A 40 kg bench press needs a fixed handle on top, so that one of the two people moving it has a hold. Allow 400 N on it.

It stands in a channel in the press's top beam. Take the channel's floor as datum, with x = 0 at mid-length. The floor is 16 mm thick, can be reached from below, and has 5.5 mm holes at x = ±60 mm. Walls, 36 mm high at the middle and lower towards the ends, run along both sides, 66 mm apart. Column screws with 24 mm washers sit at x = ±85 mm, so stay inside x = ±70 mm. The screw in the middle is flush.

Fingers need at least 30 mm under the grip, and a hand must fit between the supports. The handle gets sweat, dust and knocks. Quantity: 150 a year.

One bent bar does the job: 10 mm stainless 304, with legs 120 mm apart to match the holes. Stainless needs no paint that hands would wear off.

The bar's centre is 37 mm above the floor, so 32 mm remains for fingers. It is 28 mm from each wall. Bends of 20 mm radius leave an 80 mm straight grip, with 110 mm clear between the legs.

Taken as a simple beam with 400 N in the middle, the bar sees 400 × 120 / 4 = 12,000 Nmm, or about 122 MPa, below the yield of about 200 MPa. A thicker bar would be kinder to the hand; this one suits short moves only.

Each foot is tapped M5, 10 mm deep, so the screws come up through the floor and nothing stands in the grip.

CAD program (CadQuery, mm):

```python
"""Carrying handle."""

from math import radians, tan
import cadquery as cq

GRIP_D, GRIP_X, GRIP_H, GRIP_BEND = 10, 60, 37, 20


def drill_point(d, to=0):
    """Length of a 118 degree point between two diameters."""
    return (d - to) / 2 / tan(radians(59))


def drill(body, points, d, depth, tap, tap_depth):
    """Drilled holes with their points; threads at the major diameter."""
    outline = [
        (0, -0.5),
        (tap / 2, -0.5),
        (tap / 2, tap_depth),
        (d / 2, tap_depth),
        (d / 2, depth),
        (0, depth + drill_point(d)),
    ]
    bit = cq.Workplane("XZ").polyline(outline).close().revolve(360, (0, 0, 0), (0, 1, 0))
    for x, y in points:
        body = body.cut(bit.translate((x, y, 0)))
    return body


GRIP_LEGS = [(-GRIP_X, 0), (GRIP_X, 0)]
GRIP_HOLES = dict(d=4.2, depth=12, tap=5, tap_depth=10)

path = (
    cq.Workplane("XZ")
    .moveTo(-GRIP_X, 0)
    .lineTo(-GRIP_X, GRIP_H - GRIP_BEND)
    .tangentArcPoint((-GRIP_X + GRIP_BEND, GRIP_H), relative=False)
    .lineTo(GRIP_X - GRIP_BEND, GRIP_H)
    .tangentArcPoint((GRIP_X, GRIP_H - GRIP_BEND), relative=False)
    .lineTo(GRIP_X, 0)
)

piece = cq.Workplane("XY").pushPoints(GRIP_LEGS[:1]).circle(GRIP_D / 2).sweep(path)

result = drill(piece, GRIP_LEGS, **GRIP_HOLES)
```
